Please design the forearm of a 70 kg robot arm, 1,500 a year. It rolls about its own axis and carries the wrist. Distances are from its rear face.

Rear: a reducer with a 184 mm face, a 148 mm pilot 5 mm long, twelve M8 screws on a 168 mm circle reaching 15 mm in, and one 8 mm dowel on that circle. Front, at 595: the wrist, with a 62 mm bore to centre in, 6 mm deep to the drive tube's bearing, whose outer ring the forearm keeps in, twelve M8 screws on a 128 mm circle in four groups (45° and 14° either side) reaching 17 mm in, and an 8 mm dowel on the circle. A 32 mm drive tube turns along the axis. To set the roll's zero, a gauge bridges a pad on the elbow and one here, on the right: 105 mm from the axis, with two M5 holes 8 mm from the rear face, 13 mm above and below the axis.

The load is 687 N at 1,110 mm plus a 24 kg wrist at about 790. Peak roll torque is 790 N m. Customers bolt light equipment on top. Coolant spray outside, gear grease inside; the reducer's pilot and the wrist's rear face carry the O-rings. Every kilogram here loads the shoulder.

Weight matters and the stresses are low, so I choose A356, sand cast round a core and turned at both ends. The body is a round tube, good for bending and roll alike. It tapers from 100 mm radius at the reducer to 65, then swells to 74 for the wrist's screws.

The wall is 8 mm. At the waist, 340 mm out, the moment is 687 x 0.77 + 235 x 0.45 = 635 N m, which gives about 7 MPa, so casting and stiffness set the wall, not strength. Both ends are thickened inside, to give the M8 threads 17.5 and 19.5 mm of depth.

The front has a 6 mm spigot with a 48 mm cored hole, 8 mm clear of the drive tube all round. Two pads on top, 300 mm apart, each take two M8 screws. They are backed by local bosses inside, because 8 mm is too thin for 12 mm of thread. An M10 grease port sits below, near the rear.

The zero gauge's pad is not right yet: it is drawn with its face as cast, and half a millimetre of error across its height would turn the roll's zero by 0.7°. It must be cast 3 mm proud and milled to 105 mm from the axis, square to the line from the axis to its middle, and the elbow's pad likewise.

The part in build123d (millimetres):

```python
"""Forearm, along z from the elbow's axis (J3), with +y up. Its rear face, at the roll axis's reducer (J4), is at z = 260."""

import math
from functools import cache
from typing import NamedTuple
from build123d import *

FOREARM = 1045  # J3 to the wrist centre
STOCK = 3  # left on castings where they are machined
SEAM = 2  # gap between two links
NOSE_X, NOSE_D = 258, 200  # the J4 seam
FOREARM_END = FOREARM - 190
FOREARM_SKIN = [(NOSE_X + SEAM, 100), (360, 85), (470, 73), (600, 65), (730, 66), (FOREARM_END, 74)]  # z, radius


def facing(way, at=(0, 0, 0), x_dir=None):
    """The plane through a point that looks along "+x", "-y", ..."""
    normal = Vector(*(float(way[0] + "1") * (way[1] == axis) for axis in "xyz"))
    return Plane(at, x_dir or ((0, 1, 0) if way[1] == "x" else (1, 0, 0)), normal)


def beside(plane, x=0, y=0, z=0, spin=0):
    return Plane(plane.location * Pos(x, y, z) * Rot(0, 0, spin))


def polar(r, angle):
    return r * math.cos(math.radians(angle)), r * math.sin(math.radians(angle))


def circle_of(r, count, first=0):
    return [polar(r, first + 360 * k / count) for k in range(count)]


def rod(d, z0, z1, plane=Plane.XY, at=(0, 0)):
    return Solid.make_cylinder(d / 2, abs(z1 - z0), beside(plane, *at, min(z0, z1)))


def cone(d0, d1, z0, z1, plane=Plane.XY, at=(0, 0)):
    return Solid.make_cone(d0 / 2, d1 / 2, z1 - z0, beside(plane, *at, z0))


def outline(corners):
    """A closed wire through corners (x, y) or (x, y, fillet radius)."""
    points, edges, ends = [Vector(c[0], c[1]) for c in corners], [], []
    for k, corner in enumerate(corners):
        p, r = points[k], corner[2] if len(corner) > 2 else 0
        a, b = (points[k - 1] - p).normalized(), (points[(k + 1) % len(points)] - p).normalized()
        half = math.radians(a.get_angle(b)) / 2
        run = r / math.tan(half)
        ends.append((p + a * run, p + (a + b).normalized() * (r / math.sin(half) - r) if r else None, p + b * run))
    for (start, middle, end), after in zip(ends, ends[1:] + ends[:1]):
        if middle is not None:
            edges.append(Edge.make_three_point_arc(start, middle, end))
        if (after[0] - end).length > 1e-6:
            edges.append(Edge.make_line(end, after[0]))
    return Wire(edges)


def oblong(w, h, r, at=(0, 0)):
    return [(at[0] + i * w / 2, at[1] + j * h / 2, r) for i, j in ((-1, -1), (1, -1), (1, 1), (-1, 1))]


def slab(corners, z0, z1, plane=Plane.XY):
    return Solid.extrude(plane.offset(z0) * Face(corners if isinstance(corners, Wire) else outline(corners)), plane.z_dir * (z1 - z0))


def drawn_back(corners, step):
    """Anticlockwise corners, moved inward."""
    points, out = [Vector(c[0], c[1]) for c in corners], []
    for k, corner in enumerate(corners):
        a, b = (points[k] - points[k - 1]).normalized(), (points[(k + 1) % len(points)] - points[k]).normalized()
        p = points[k] + Vector(-a.Y - b.Y, a.X + b.X) * (step / (1 + a.dot(b)))
        out.append((p.X, p.Y, max(corner[2] - step * math.copysign(1, a.cross(b).Z), 3) if len(corner) > 2 and corner[2] else 0))
    return out


def drafted(corners, z0, z1, degrees=1.5, plane=Plane.XY):
    """A slab that narrows from z0 toward z1; its corners run anticlockwise."""
    top = drawn_back(corners, abs(z1 - z0) * math.tan(math.radians(degrees)))
    return Solid.make_loft([plane.offset(z0) * outline(corners), plane.offset(z1) * outline(top)], ruled=True)


def chamfered(profile):
    """Corners (radius, z); a third number chamfers that corner."""
    out = []
    for k, corner in enumerate(profile):
        p = Vector(corner[:2])
        ways = [(Vector(profile[i % len(profile)][:2]) - p).normalized() for i in (k - 1, k + 1)]
        out += [(q.X, q.Y) for q in ([p + way * corner[2] for way in ways] if len(corner) > 2 and corner[2] else [p])]
    return out


def half_section(profile):
    """The sketch that is revolved about z."""
    return Plane.XZ * Face(outline(chamfered(profile)))


def spun_round(profile, plane=Plane.XY):
    """A revolved body whose corners (radius, z, fillet) are rounded."""
    return plane * Solid.revolve(Plane.XZ * Face(outline(profile)), 360, Axis.Z)


def spun(profile, plane=Plane.XY):
    return plane * Solid.revolve(half_section(profile), 360, Axis.Z)


PITCH = {3: 0.5, 4: 0.7, 5: 0.8, 6: 1, 8: 1.25, 10: 1.5, 12: 1.75, 20: 2.5}
CLEARANCE = {3: 3.4, 4: 4.5, 5: 5.5, 6: 6.6, 8: 9, 10: 11, 12: 13.5, 20: 24}
HEAD = {3: 5.5, 4: 7, 5: 8.5, 6: 10, 8: 13, 10: 16, 12: 18, 20: 30}
POINT = 0.3  # a drill's point, over its diameter
LEAD = 0.8  # lead-in chamfer of a seat
SPOT_FACE = 1.5
SLIP = 0.02  # play of a bearing's outer ring in its bore
FIT = 0.04


class Seat(NamedTuple):
    """A round cut that stands on its floor. With mouth, it is a fit that has a lead-in at that height."""
    plane: Plane
    d: float
    height: float
    mouth: float = 0

    def tools(self):
        r = self.d / 2
        wall = [(r, self.mouth - LEAD), (r + LEAD, self.mouth), (r + LEAD, self.height)] if self.mouth else [(r, self.height)]
        return [spun([(0, 0), (r, 0), *wall, (0, self.height)], self.plane)]


class Flat(NamedTuple):
    """A face that is milled off within an outline, round an island (x, y, diameter) if it has one."""
    plane: Plane
    corners: list
    height: float = STOCK + 1
    island: tuple = ()

    def tools(self):
        tool = slab(self.corners, 0, self.height, self.plane)
        return [tool - rod(self.island[2], -1, self.height + 1, self.plane, self.island[:2]) if self.island else tool]


class Holes(NamedTuple):
    """Holes that go in at a plane: "drilled", "tapped", "reamed", or "sunk" with a flat floor."""
    plane: Plane
    points: list
    d: float
    depth: float
    kind: str = "drilled"
    above: float = 1

    def drill(self):
        """The drill's diameter, and how deep its full diameter goes."""
        if self.kind == "tapped":
            return round(self.d - PITCH[self.d] + 0.01, 1), self.depth + 2 * PITCH[self.d]
        return (self.d - 0.2, self.depth + 1) if self.kind == "reamed" else (self.d, self.depth)

    def piloted(self):
        """The same holes as the drill leaves them."""
        d, depth = self.drill()
        return self._replace(d=d, depth=depth, kind="drilled")

    def tools(self):
        (d, depth), r = self.drill(), self.d / 2
        floor = [(0, -depth)] if self.kind == "sunk" else [(0, -depth - POINT * d), *([(d / 2, -depth), (d / 2, -self.depth)] if d < self.d else [])]
        tool = spun([*floor, (r, -self.depth), (r, self.above), (0, self.above)])
        return [tool.moved(self.plane.location * Pos(*p)) for p in self.points]

    def threads(self):
        return [{"male": False, "d": self.d, "pitch": PITCH[self.d], "from": self.plane.from_local_coords((*p, 0)), "to": self.plane.from_local_coords((*p, -self.depth))} for p in self.points]


class Screws(NamedTuple):
    """Cap screws whose heads bear on a plane, and that pass through grip before their thread holds."""
    plane: Plane
    points: list
    size: int
    length: int
    grip: float
    locked: bool = False

    def through(self, depth=None):
        return Holes(self.plane, self.points, CLEARANCE[self.size], (depth or self.grip) + 0.5)

    def sunk(self, depth):
        return Holes(self.plane.offset(depth), self.points, HEAD[self.size] + 1, depth, "sunk")

    def tapped(self, depth=None):
        return Holes(self.plane.offset(-self.grip), self.points, self.size, depth or self.length - self.grip + 2 * PITCH[self.size], "tapped")

    def spot_faced(self, d=None):
        return Holes(self.plane.offset(SPOT_FACE), self.points, d or HEAD[self.size] + 2, SPOT_FACE, "sunk", STOCK)


class Dowels(NamedTuple):
    plane: Plane
    points: list
    d: int
    length: int

    def reamed(self):
        return Holes(self.plane, self.points, self.d, self.length / 2, "reamed")

    def slots(self):
        """In a reducer, which its pilot centres: they point at its axis."""
        wide = self.d + FIT / 2
        return [slab(oblong(wide + 1, wide, wide / 2), 0, self.length / 2 + 1, beside(self.plane, x, y, spin=math.degrees(math.atan2(y, x)))) for x, y in self.points]


def looking_up(z):
    return Plane.XY.offset(z)


def looking_down(z):
    return facing("-z", (0, 0, z))


def forearm_section(skin, x0, x1):
    """Half the forearm, from the axis out to a smooth line."""
    line = [Vector(r, 0, x) for x, r in skin]
    return Face(Wire([Edge.make_spline(line), *Wire.make_polygon([line[-1], *([(line[-1].X, 0, x1)] if x1 != line[-1].Z else []), (0, 0, x1), (0, 0, x0), *([(line[0].X, 0, x0)] if x0 != line[0].Z else []), line[0]], close=False).edges()]))


GREASE_PLUG = 10
BEARINGS = {"6804": (20, 32, 7), "6805": (25, 37, 7), "6206": (30, 62, 16), "6908": (40, 62, 12), "6809": (45, 58, 7), "6010": (50, 80, 16), "6813": (65, 85, 10)}


def housed(number):
    """The bore that a bearing slides into; only its inner ring is pressed."""
    return BEARINGS[number][1] + SLIP


J4_CASE_PILOT = 148
J4_CASE_SCREWS = Screws(looking_down(NOSE_X + SEAM - 20), circle_of(84, 12, 15), 8, 35, 20)
J4_CASE_DOWEL = Dowels(looking_down(NOSE_X + SEAM), [(84, 0)], 8, 16)
WRIST_SPIGOT = 6
J4_MARK_Y, J4_MARK = -105, (17, 44)  # the pads on elbow and forearm line up at J4's zero, and take its gauge
FOREARM_WALL, FOREARM_START = 8, NOSE_X + SEAM
FOREARM_PADS = [(445, 81), (745, 74)]  # for equipment: z, height
FOREARM_PAD_HOLES = [(-20, 0), (20, 0)]
WRIST_FLANGE, WRIST_BORE = 18, housed("6206")
WRIST_SCREWS = Screws(facing("+x", (FOREARM_END + WRIST_FLANGE - FOREARM, 0, 0)), [polar(64, a + b) for a in range(45, 360, 90) for b in (-14, 0, 14)], 8, 35, WRIST_FLANGE)
WRIST_DOWEL = Dowels(looking_up(FOREARM_END), [(64, 0)], 8, 16)
FOREARM_PLUG = facing("-y", (0, -97, FOREARM_START + 40))


def forearm_pad(x, height):
    return facing("+y", (0, height, x))


@cache
def forearm_casting():
    start, end, spigot = FOREARM_START - STOCK, FOREARM_END + STOCK, WRIST_BORE / 2 + STOCK
    with BuildPart() as forearm:
        revolve(forearm_section(FOREARM_SKIN, start, end), Axis.Z)
        add(rod(2 * spigot, FOREARM_END, end + WRIST_SPIGOT))
        add([drafted(oblong(76, 34, 17), -22, 0, 8, forearm_pad(*pad)) for pad in FOREARM_PADS])
        add([drafted(oblong(J4_MARK[0] + STOCK, J4_MARK[1], 4), -14, 0, 3, facing("-x", (J4_MARK_Y, 0, FOREARM_START + (J4_MARK[0] - STOCK) / 2), (0, 0, 1))), cone(30, 22, -12, 0, FOREARM_PLUG)])
        with BuildPart(mode=Mode.SUBTRACT):
            revolve(forearm_section([(x, r - FOREARM_WALL) for x, r in FOREARM_SKIN], start, end), Axis.Z)
            add(spun_round([(0, start), (J4_CASE_PILOT / 2 - STOCK, start), (J4_CASE_PILOT / 2 - STOCK, start + 26, 4), (110, start + 45), (110, end - 50), (53, end - 28, 4), (53, end - 15, 4), (0, end - 15)]), mode=Mode.INTERSECT)
            add([slab(oblong(60, 20, 10), -21, 0, forearm_pad(*pad)) for pad in FOREARM_PADS], mode=Mode.SUBTRACT)
            add(rod(48, end - 20, end + 20))
    return forearm.part


FOREARM_FRONT = looking_up(FOREARM_END)
FOREARM_CUTS = [Seat(looking_down(FOREARM_START), NOSE_D + 24, STOCK + 1), Seat(looking_down(FOREARM_START + 7), J4_CASE_PILOT, 8, 7), J4_CASE_SCREWS.tapped(),
                Flat(FOREARM_FRONT, oblong(170, 170, 85), WRIST_SPIGOT + STOCK + 1, (0, 0, WRIST_BORE - FIT)), Seat(FOREARM_FRONT.offset(WRIST_SPIGOT), WRIST_BORE + 2, STOCK + 1),
                Seat(FOREARM_FRONT.offset(WRIST_SPIGOT - 1), 54, 2),
                Holes(FOREARM_FRONT, WRIST_SCREWS.points, 8, WRIST_SCREWS.tapped().depth, "tapped"), J4_CASE_DOWEL.reamed(), WRIST_DOWEL.reamed(),
                *[Holes(forearm_pad(*pad), FOREARM_PAD_HOLES, 8, 12, "tapped") for pad in FOREARM_PADS],
                Holes(facing("-x", (J4_MARK_Y, 0, FOREARM_START + 8)), [(-13, 0), (13, 0)], 5, 5, "tapped"), Holes(FOREARM_PLUG, [(0, 0)], GREASE_PLUG, 22, "tapped")]
blank = forearm_casting()
features = FOREARM_CUTS

with BuildPart() as piece:
    add(blank)
    for feature in features:
        add(feature.tools(), mode=Mode.SUBTRACT, clean=False)

result = piece.part
```
